- Keeps dirt and damp out of a motor's power receptacle in transport and storage. The fitter pulls it off by hand and throws it away.
- It goes over a round barrel 28.6 mm across, threaded outside, which stands 18 mm out of a square flange.
- Four M3 screw heads, 5.5 mm across, sit on that flange at the corners of a 27 mm square and stand 3.4 mm high with their washers.
- It must not fall off when the motor is shaken in its box, nor mark the thread.
- It should be seen at once, so nobody plugs in over it.
- Very cheap; 20,000 a year.

A throwaway cap should be one soft moulding that holds by its own stretch. LDPE gives way over a thread without harming it, and red pigment makes it plain to see.

The first 2.5 mm of the bore, next to the closed end, is 28.3 mm, so it stretches by 0.3 mm, or 1.1 %, on the barrel. Below that the skirt opens by 0.22 mm a side. The cap therefore starts easily, touches the barrel after 4.8 mm (4.3 mm of skirt and the 0.5 mm chamfer on the barrel's end), tightens steadily from there to its full stretch over the last 2 mm of its travel, and leaves the mould freely.

The skirt is 16 mm long and stops 2 mm above the flange. There it reaches between the screw heads, with about 1.1 mm to each. The wall is 1.3 mm at the top and thins to about 0.9 mm at the open end.

A 33.5 mm brim stands 1.3 mm out from the skirt for the fingers. The mould parts under it, and the gate is at its edge.

The part in OpenSCAD (millimetres):

```openscad
// Power cap. The barrel's end lies on z = 0, 18 mm above the flange, and the skirt hangs below it.

$fn = 96;

CORE_DRAFT = 2.5; // degrees, here on the brim's edge
POWER_SOCKET = [35, 3.2, 27, 3, 28.6, 18, 25.4, 6]; // MS3102 shell 18, thread 1 1/8-18
CAP_T = 1.3;
CAP_GRIP = 2.5;
CAP_TAPER = 0.22;
CAP_STRETCH = 0.3;
POWER_CAP = [33.5, 16];
EDGE_R = 0.5;

function lean(height, degrees = CORE_DRAFT) = height * tan(degrees);

// Points of an arc about centre, from one angle to another.
function arc(centre, radius, from, to, steps = 24) =
    [for (i = [0:steps])
        let (a = from + (to - from) * i / steps)
        centre + radius * [cos(a), sin(a)]];

barrel = POWER_SOCKET[4];
brim = POWER_CAP[0];
skirt = POWER_CAP[1];
grip = (barrel - CAP_STRETCH) / 2;

// The rounding touches both the top and the drafted edge of the brim.
edge_centre = [brim / 2 - lean(CAP_T - EDGE_R) - EDGE_R / cos(CORE_DRAFT), CAP_T - EDGE_R];

rotate_extrude()
    polygon(concat(
        [
            [0, 0],
            [grip, 0],
            [grip, -CAP_GRIP],
            [grip + CAP_TAPER, -skirt],
            [grip + CAP_T - CAP_TAPER, -skirt],
            [grip + CAP_T, 0],
            [brim / 2, 0]
        ],
        arc(edge_centre, EDGE_R, CORE_DRAFT, 90),
        [[0, CAP_T]]
    ));
```
